Please design the large gear that steers a truck's drive wheel. A pinion with 20 teeth, module 3, 20° pressure angle and 30 wide turns it at a centre distance of 180. The steering torque at the large gear is 500 N m steady and 1,000 N m at peak, over 94° each way, many times an hour.

The gear lies between a gearbox shoulder below and a slewing bearing's inner ring above. The gearbox's spigot, 160 in diameter, passes through and centres both gear and ring. Eight M10 screws on a 196 circle clamp the stack.

The pinion's lower face is 2 below the shoulder. Fixed stops stand at radius 158. Grease and floor dust are to be expected. 120 a year.

A centre distance of 180 with a 20-tooth pinion at module 3 asks for 100 teeth, on a pitch diameter of 300. The tips at radius 153 clear the stops by 5.

At peak the tooth force is 1,000 / 0.15 = 6.7 kN. With a face 25 wide, the tooth root sees about 200 MPa by the Lewis formula. 42CrMo4 carries that, and induction hardening protects the flanks from dust. The pinion overhangs the face by 2 below and 3 above, so small height errors cost no contact.

The blank is turned from a rolled ring, which wastes less than solid bar. It is drilled with eight 11 mm clearance holes, hobbed and hardened. The 160 bore is ground last, since it centres the teeth. Each tooth is cut 0.2 thin for backlash.

Teeth run all the way round although little more than half are used. The gear can be turned by 180° to bring mostly fresh ones into mesh.

The model, in CadQuery:

```python
"""Ring gear."""

from math import acos, cos, degrees, radians, sin, tan
import cadquery as cq

MODULE = 3
RING_TEETH = 100
BACKLASH = 0.2
RING_T = 25
RING_BORE = 160
SLEW_INNER_PCD = 196

CLEARANCE = {3: 3.4, 4: 4.5, 5: 5.5, 6: 6.6, 8: 9, 10: 11, 12: 13.5, 16: 17.5, 20: 22}      # ISO 273, medium


def polar(r, turn):
    return r * cos(radians(turn)), r * sin(radians(turn))


def gear(teeth):
    """Involute teeth, 20 degrees, the first centred on x."""
    pitch = MODULE * teeth / 2
    base, tip, root = pitch * cos(radians(20)), pitch + MODULE, pitch - 1.25 * MODULE
    middle = (root + tip) / 2

    def half_width(r):
        involute = lambda radius: tan(a := acos(base / radius)) - a
        return 90 / teeth - degrees(BACKLASH / 2 / pitch + involute(r) - involute(pitch))

    profile = cq.Workplane("XY").moveTo(*polar(root, -half_width(root)))
    for k in range(teeth):
        turn = 360 * k / teeth
        if k:
            profile = profile.lineTo(*polar(root, turn - half_width(root)))
        profile = (
            profile
            .threePointArc(polar(middle, turn - half_width(middle)), polar(tip, turn - half_width(tip)))
            .lineTo(*polar(tip, turn + half_width(tip)))
            .threePointArc(polar(middle, turn + half_width(middle)), polar(root, turn + half_width(root)))
        )
    return profile.close()


result = (
    gear(RING_TEETH)
    .extrude(RING_T)
    .faces(">Z").workplane(origin=(0, 0, RING_T))
    .hole(RING_BORE)
    .faces(">Z").workplane(origin=(0, 0, RING_T))
    .polarArray(SLEW_INNER_PCD / 2, 22.5, 360, 8)
    .hole(CLEARANCE[10])
)
```
